- Links hip and knee of a toy robot; with the legs folded back, it is a frame rail of the truck.
- Datum: hip axis at the leg's middle; x outward, y toward the knee, z up, truck form.
- Hip: 7 mm acetal ball at x -3.5, on a 4.8 mm neck from the inner side.
- Knee: 2 mm pin along x at y 62.7, z -1.5, fixed in calf cheeks 9.1 mm apart. It bends 60° and needs a stop.
- The shin carries a springy tongue, x ±4, with its face 4.3 mm beyond the knee axis and its tip 0.3 mm below it. It should click when the leg is straight.
- The pelvis's flank, x -8.6, has a groove 0.5 mm deep at z 0, y 9.5 to 13.5, free to lock the closed leg.
- Width: wheels start at x 8.5. Beside the hip, at y 6.6 to 10, the torso's bracket for a front wheel starts at x 1; the torso's floor above is at z 6.8.
- Hip must hold 0.025 N m; 67 N pull along the leg.
- 200,000 a year.

The hip ball sits 3.5 mm inside the leg's middle, and the torso's wheel bracket takes the room outside it, so the rail is cranked inward at that end. It is moulded in ABS, 14 mm wide (16 at a collar near the knee), and hollow from below with 1.5 mm side walls.

**Hip.** The socket end is 7 mm thick and slit from its tip to y 8. The upper and lower jaws stand 0.12 mm into the ball, and 0.35 mm lips retain it. A leg forced sideways pops off. Holding torque is estimated at 0.1 N m.

**Knee.** The eye is 9.0 mm over its thrust faces, 0.05 mm clear on each side. Only a land 1.5 mm long and 1.9 mm across grips the pin, which is easier to tune in the mould than a full-length fit. A 67 N pull gives 67 / (2 × 1.5) = 22 MPa on it. A bevel under the rail meets the calf at 60°.

**Click.** A bump reaches 4.8 mm from the knee axis, so the tongue springs about 0.5 mm to pass it.

**Lock.** A lug at y 10.5 to 13 fills the pelvis groove while the legs are closed.

The part in CadQuery (millimetres):

```python
"""Thigh left."""

import math
import cadquery as cq

ARC = "arc"  # outlines are lists of (u, v), (u, v, corner radius) or (u, v, ARC), a point that an arc passes through
DRAFT, FINE = 1, 0.6  # degrees: usual and fine
LINE_W, LINE_DEEP = 0.45, 0.35  # panel lines
LEAD = 0.3
PLAY = 0.1
GAP = 0.2
SLIT = 1.1  # beside a moulded spring
BALL_D = 7
BALL_NECK_D = 4.8
BALL_GRIP, BALL_LIP, BALL_THROAT = 0.12, 0.35, 1.6  # how far a jaw and its lip stand into the ball; from the centre to the lip's end
EYE_D, EYE_LAND, EYE_RELIEF_D = 1.9, 1.5, 2.1  # knee: a short land of the eye is tight on the pin
LEG_X, HIP_X, HIP_Y, HIP_Z = 14, 10.5, 26, 18.5  # truck coordinates, as for the knee below: middle of a leg; hip ball
KNEE_Y = 88.7
KNEE_Z = 17
HIP_LUG, HIP_LUG_Y = [(4.9, -0.4), (5.9, -1.5), (7.5, -1.5), (7.5, 1.5), (5.9, 1.5), (4.9, 0.4)], (10.5, 13)  # x from the truck's middle; it lies in the pelvis's groove
HIP_END, HIP_HALF, HIP_BEVEL = [(0, 6.5), (-6.5, 0, ARC), (0, -6.5), (19.5, -6.5), (28, -4.1), (28, 6.5)], 3.5, (1.5, 0.7)
HIP_SLIT_END, HIP_POCKET, HIP_WEB = 8, [(4.8, 2.2, 0.5), (13.5, 2.2, 0.5), (13.5, 4.6, 0.5), (4.8, 4.6, 0.5)], 3  # the socket's jaws
THIGH, THIGH_Y = [(7, -4.2), (7, 4.5), (4, 7.1), (3.9, 8.3)], (20, 51.2)
THIGH_PLAN = [(-7.5, 20), (-0.2, 20), (7.5, 27.5), (7.5, 60), (-7.5, 60)]
THIGH_SIDE = [(19, -5), (60, -5), (60, 7.1), (49.5, 7.1), (48.3, 9), (29, 9), (20, 6), (19, 6)]
THIGH_RIB, THIGH_RIB_X = [(27, 7), (55.5, 6.5), (54, 8.7), (40, 11), (32, 11)], 2
THIGH_COLLAR, THIGH_COLLAR_Y = [(8, -5.2), (8, 4.8), (4.6, 7.1)], (52.5, 56)
THIGH_END, THIGH_END_Y = [(7, -3.5), (7, 4.2), (4, 5.4)], 59.25
KNEE_HALF, KNEE_R, KNEE_STOP = 4.3, 4.2, [(59.6, -0.1), (57.5, -4.4), (59.6, -4.4)]  # the calf lies on the stop at 60 degrees
KNEE_CHEEK, KNEE_THRUST_D, KNEE_SINK = 4.55, 6.4, (4, 3)  # half the calf's slot at the pin; a sink's size and floor
KNEE_BUMP = [(3.5, 0.6), (4.75, -0.75), (4.7, -1.15), (3, -2.2)]  # from the knee's axis; it clicks under the shin's tongue
THIGH_LINES = [[(50, 3.7), (38.9, 3.7), (38.1, 2.9), (38.1, -2.4), (38.9, -3.2), (50, -3.2)], [(39.8, -2.2), (49.5, 2.7)], [(40, 2.4), (49.1, -2.4)]]
THIGH_ROOM = [(-1.5, 15), (-1.5, 21), (5.5, 28), (5.5, 54.6), (2.9, 54.8), (2.9, 58.4), (-2.9, 58.4), (-2.9, 54.8), (-5.5, 54.6), (-5.5, 15)]
THIGH_ROOM_Z = 3.8, 5.6
THIGH_LOFT, THIGH_RIB_ROOM, THIGH_RIB_ROOM_Z = (-2.8, 2.8, 28, 54), (-0.7, 0.7, 31.5, 46), 8.3


def rect(u0, u1, v0, v1):
    return [(u0, v0), (u1, v0), (u1, v1), (u0, v1)]


def flip(outline):
    return [(-p[0], *p[1:]) for p in reversed(outline)]


def whole(half):
    return half + flip(half)


def under(outline):
    return [(p[0], -p[1], *p[2:]) for p in reversed(outline)]


def level(half):
    return half + under(half)


def shift(outline, du, dv=0):
    return [(p[0] + du, p[1] + dv, *p[2:]) for p in outline]


def corners(outline):
    """Each point with the directions that lead to and from it."""
    points = [cq.Vector(p[0], p[1]) for p in outline]
    return [(p, (p - points[k - 1]).normalized(), (points[(k + 1) % len(points)] - p).normalized()) for k, p in enumerate(points)]


def mitre(before, after):
    return cq.Vector(-before.y - after.y, before.x + after.x) * (1 / (1 + before.dot(after)))


def inset(outline, by):
    """The outline moved inward all round; its corner radii follow."""
    hand = math.copysign(1, sum(a[0] * b[1] - a[1] * b[0] for a, b in zip(outline, outline[1:] + outline[:1])))
    moved = []
    for (p, before, after), old in zip(corners(outline), outline):
        q, r = p + mitre(before, after) * (by * hand), old[2] if len(old) > 2 else 0
        if r and r != ARC:
            r = max(r - by * hand * math.copysign(1, before.cross(after).z), 0.15)
        moved.append((q.x, q.y, r))
    return moved


def stroke(path, width=LINE_W):
    """The outline of a line of that width."""
    ends = corners(path)
    ends[0], ends[-1] = (ends[0][0], ends[0][2], ends[0][2]), (ends[-1][0], ends[-1][1], ends[-1][1])
    left, right = ([p + mitre(a, b) * w for p, a, b in ends] for w in (width / 2, -width / 2))
    return [(p.x, p.y) for p in left + right[::-1]]


def sketch(axis, at, outline):
    """The closed outline on the plane that crosses the axis at that place."""
    chain = []
    for (p, before, after), point in zip(corners(outline), outline):
        r = point[2] if len(point) > 2 else 0
        if r and r != ARC:
            half = math.acos(before.dot(after)) / 2
            middle = p + (after - before).normalized() * (r * (1 / math.cos(half) - 1))
            reach = r * math.tan(half)
            chain += [(p - before * reach, False), (middle, True), (p + after * reach, False)]
        else:
            chain.append((p, r == ARC))
    chain = [((p.x, p.y), on_arc) for p, on_arc in chain]

    plane, origin = {"x": ("YZ", (at, 0, 0)), "y": ("XZ", (0, at, 0)), "z": ("XY", (0, 0, at))}[axis]
    drawn = cq.Workplane(plane, origin=origin).moveTo(*chain[0][0])
    rest = iter(chain[1:])
    for point, on_arc in rest:
        drawn = drawn.threePointArc(point, next(rest)[0]) if on_arc else drawn.lineTo(*point)
    return drawn.close()


def lean(depth, draft=FINE):
    return abs(depth) * math.tan(math.radians(draft))


def blend(axis, *sections):
    """A ruled loft through (place, outline) sections."""
    wires = [sketch(axis, at, outline).val() for at, outline in sections]
    return cq.Workplane(obj=cq.Solid.makeLoft(wires, True))


def pad(axis, start, end, outline, draft=0):
    """Extrudes the outline from start to end; with draft it leans inward on the way."""
    if draft:
        return blend(axis, (start, outline), (end, inset(outline, lean(end - start, draft))))
    # the normal of XZ is -y
    return sketch(axis, start, outline).extrude(start - end if axis == "y" else end - start)


def slab(axis, half, outline, draft=DRAFT):
    """Extrudes both ways from a parting plane through the origin."""
    edge = inset(outline, lean(half, draft))
    return blend(axis, (-half, edge), (0, outline), (half, edge))


def turn(centre, profile):
    """Revolves (radius, place along x) about the line along x through centre."""
    u, v = centre
    return sketch("y", u, [(p[1], v + p[0], *p[2:]) for p in profile]).revolve(360, (0, v), (1, v))


def boss(centre, root, tip, d, lead):
    """A round post, d across at its tip."""
    return turn(centre, [(0, root), (d / 2, root), (d / 2, tip - math.copysign(lead, tip - root)), (d / 2 - lead, tip), (0, tip)])


def hole(centre, mouth, floor, d, draft):
    """A round hole, d across at its mouth."""
    return turn(centre, [(0, mouth), (d / 2, mouth), (d / 2 - lean(floor - mouth, draft), floor), (0, floor)])


def ball_socket(centre, at, mouth):
    """The seat in an upper and a lower jaw. Their lips fade out toward the slit, so the ball passes by opening the jaws alone."""
    (u, v), way, r = centre, math.copysign(1, mouth - at), BALL_D / 2
    lip, flare = r + PLAY, abs(mouth - at) - BALL_THROAT
    seats = []
    for s in (1, -1):
        ball = turn((u, v - s * BALL_GRIP), [(0, at - r), (r, at, ARC), (0, at + r)])
        throat = turn(
            (u, v - s * (BALL_LIP + PLAY)),
            [(0, at), (lip, at), (lip, at + way * BALL_THROAT), (lip + flare / 2, mouth), (0, mouth)],
        )
        seats.append(ball.union(throat).intersect(pad("z", v, v + s * BALL_D, rect(-60, 60, -60, 60))))
    return seats


def jaw_slit(mouth, root):
    """The slit between two jaws, with a round root."""
    r = SLIT / 2
    return [(mouth, r + lean(root - mouth)), (root - r, r), (root, 0, ARC), (root - r, -r), (mouth, -r - lean(root - mouth))]


def tight_eye(centre, half):
    """The eye of a pinned hinge: a wider bore leads from each end to the land that grips the pin."""
    side = [(EYE_D / 2, EYE_LAND / 2), (EYE_RELIEF_D / 2, EYE_LAND / 2 + LEAD), (EYE_RELIEF_D / 2, half - LEAD), (EYE_RELIEF_D / 2 + LEAD, half), (0, half)]
    return turn(centre, level(side))


def make_thigh_left():
    """A rail of the truck's frame; it is cranked inward to the socket that snaps onto the hip's ball."""
    y, z, ball = KNEE_Y - HIP_Y, KNEE_Z - HIP_Z, HIP_X - LEG_X
    inner, outer = ball - HIP_HALF, ball + HIP_HALF
    root = [(THIGH_COLLAR_Y[1], z + KNEE_R + 0.2), (THIGH_COLLAR_Y[1], THIGH_END[0][1] - 0.5)]
    thigh = (
        pad("y", *THIGH_Y, whole(THIGH))
        .intersect(pad("z", -10, 12, THIGH_PLAN))
        .intersect(pad("x", -10, 10, THIGH_SIDE))
        .union(blend("x", (inner, HIP_END), (outer - HIP_BEVEL[0], inset(HIP_END, lean(2 * HIP_HALF))), (outer, inset(HIP_END, HIP_BEVEL[1]))))
        .union(blend("y", (THIGH_Y[1], whole(THIGH[:3])), *((at, whole(THIGH_COLLAR)) for at in THIGH_COLLAR_Y)))
        .union(pad("y", THIGH_COLLAR_Y[1], THIGH_END_Y, whole(THIGH_END), draft=DRAFT))
        .cut(pad("x", -10, 10, KNEE_STOP))
        .union(slab("x", THIGH_RIB_X, THIGH_RIB, 8))
        .union(pad("x", -KNEE_HALF, KNEE_HALF, root + [(y, z - KNEE_R), (y + KNEE_R, z, ARC), (y, z + KNEE_R)]))
        .cut(pad("z", -7, THIGH_ROOM_Z[0], THIGH_ROOM, draft=FINE))
        .cut(pad("z", THIGH_ROOM_Z[0], THIGH_ROOM_Z[1], rect(*THIGH_LOFT), draft=DRAFT))
        .cut(pad("z", THIGH_ROOM_Z[1], THIGH_RIB_ROOM_Z, rect(*THIGH_RIB_ROOM), draft=DRAFT))
    )
    for s in (1, -1):
        for path in THIGH_LINES:
            face = s * THIGH[0][0]
            thigh = thigh.cut(pad("x", face + s, face - s * LINE_DEEP, stroke(path)))
        for outline in (HIP_POCKET, under(HIP_POCKET)):
            thigh = thigh.cut(pad("x", ball + s * (HIP_HALF + PLAY), ball + s * HIP_WEB / 2, outline, draft=DRAFT))
        thigh = (
            thigh.cut(pad("x", ball + s * HIP_HALF, ball, jaw_slit(HIP_END[1][0] - 1, HIP_SLIT_END), draft=FINE))
            .union(boss((y, z), s * (KNEE_HALF - 1), s * (KNEE_CHEEK - PLAY / 2), KNEE_THRUST_D, GAP))
            .cut(hole((y, z), s * KNEE_CHEEK, s * KNEE_SINK[1], KNEE_SINK[0], 5))
        )
    for seat in ball_socket((0, 0), ball, inner):
        thigh = thigh.cut(seat)
    return (
        thigh.cut(hole((0, 0), outer, ball, BALL_NECK_D, DRAFT))
        .union(pad("y", *HIP_LUG_Y, shift(HIP_LUG, -LEG_X)))
        .union(pad("x", -KNEE_HALF, KNEE_HALF, shift(KNEE_BUMP, y, z)))
        .cut(tight_eye((y, z), KNEE_SINK[1]))
    )


result = make_thigh_left()
```
